A screen for the body side of a crawler's track loop, so that weed and lines don't wander in among the wheels. Twenty a year, in sea water. Positions are from the front cross tube's axis.
- Two cross tubes, 40 mm diameter, 350 mm apart on a level line, carry it. Round spacers, 45 outside and 41 inside, clamp it from both sides; 1.5 mm is left for it between them.
- The front wheel's axle is 154 mm ahead, on the same line. The belt's inner face runs round it at 85 mm, and the wheel can move 12 mm up or down as it follows the ground and, separately, 12 mm forward or back to set the belt's tension.
- The belt's upper run can come down to 73 mm above the line at the wheel, rising to 82 mm at 432 mm astern.
- Toward the ground there is at least 110 mm from 100 mm ahead sternward.
- The body behind floods and drains between the tubes, through a window 45 to 305 mm astern and 130 high.

It carries nothing but itself, so it is the 1.5 mm sheet that the spacers leave room for, laser-cut from 5052 and painted.

The moving belt sets the outline. Round the wheel's axle the nose has a 65 mm radius. A radius of 70 would keep about 3 mm when the wheel moves its full 12 in one direction. Full back and full up or down together make 17 mm, though: the belt then comes to 68 mm and would rub that nose by about 2. At 65 the nose keeps 3 mm there too. From there the upper edge rises in a straight line to 80 mm at the stern end. It lies 8 mm under the lowest belt at the wheel, and 2 at the stern end. The ground side has more room, so it widens at 10 degrees to 80 mm. That makes the outline unequal, and the slowly rising edge must face the upper run on both tracks. The plate is flat, so it can simply be turned over.

The front tube has a 40.4 mm hole. The rear one has a slot 2 mm longer, which takes up the welded tubes' spacing. Between them a window of 280 x 120 mm lets the body drain.

The model, in CadQuery:

```python
"""Inner plate. X runs astern from a point 180 mm ahead of the front cross tube's axis, and Y from the tubes' line toward the belt's upper run."""

from math import atan2, cos, pi, radians, sin, sqrt, tan
import cadquery as cq

TUBE_Y = (180, 530)
TUBE_D = 40
TRACK_Y = 404
AXLE_Z = 168
BELT_PITCH = 50.5
BELT_LINKS = 42
BELT_T = 6
LUG_H = 8.5
SPROCKET_TEETH = 11
PITCH_R = SPROCKET_TEETH * BELT_PITCH / (2 * pi)
ROLLER_D, ROLLER_SETBACK = 70, 60
BELT_INSIDE = LUG_H + BELT_T
ROLLER_Z = BELT_INSIDE + ROLLER_D / 2
WRAP_R = (ROLLER_D + BELT_T) / 2
RAMP_L = sqrt(ROLLER_SETBACK**2 + (AXLE_Z - ROLLER_Z) ** 2 - (PITCH_R - WRAP_R) ** 2)
RAMP = atan2(AXLE_Z - ROLLER_Z, ROLLER_SETBACK) - atan2(PITCH_R - WRAP_R, RAMP_L)
WHEELBASE = BELT_LINKS * BELT_PITCH / 2 - PITCH_R * (pi - RAMP) - RAMP_L - WRAP_R * RAMP + ROLLER_SETBACK
IDLER_Y = TRACK_Y - WHEELBASE / 2
INNER_PLATE_T = 1.5
PLATE_R, PLATE_END_Y = 80, 612
PLATE_NOSE_R, PLATE_CHIN = 65, 10  # inside the belt, which rises and falls 12 with the idler, and also moves 12 forward or back
TUBE_SLOT = 2
PLATE_WINDOW = (280, 120)


def track_plate(thickness):
    chin = (-PLATE_NOSE_R * sin(radians(PLATE_CHIN)), -PLATE_NOSE_R * cos(radians(PLATE_CHIN)))
    heel = IDLER_Y + chin[0] + (PLATE_R + chin[1]) / tan(radians(PLATE_CHIN))
    return (
        cq.Workplane("XY")
        .moveTo(IDLER_Y + chin[0], chin[1])
        .lineTo(heel, -PLATE_R)
        .lineTo(PLATE_END_Y, -PLATE_R)
        .lineTo(PLATE_END_Y, PLATE_R)
        .lineTo(IDLER_Y, PLATE_NOSE_R)
        .threePointArc((IDLER_Y - PLATE_NOSE_R, 0), (IDLER_Y + chin[0], chin[1]))
        .close()
        .extrude(thickness)
        .edges(cq.selectors.NearestToPointSelector((heel, -PLATE_R, thickness / 2)))
        .fillet(PLATE_R)
        .edges("|Z and >X")
        .fillet(8)
    )


window = (
    cq.Workplane("XY", origin=(sum(TUBE_Y) / 2, 0, 0))
    .rect(*PLATE_WINDOW)
    .extrude(INNER_PLATE_T)
    .edges("|Z")
    .fillet(20)
)
tubes = (
    cq.Workplane("XY")
    .moveTo(TUBE_Y[0], 0)
    .circle(TUBE_D / 2 + 0.2)
    .moveTo(TUBE_Y[1], 0)
    .slot2D(TUBE_SLOT + TUBE_D + 0.4, TUBE_D + 0.4)
    .extrude(INNER_PLATE_T)
)

result = track_plate(INNER_PLATE_T).cut(tubes).cut(window)
```
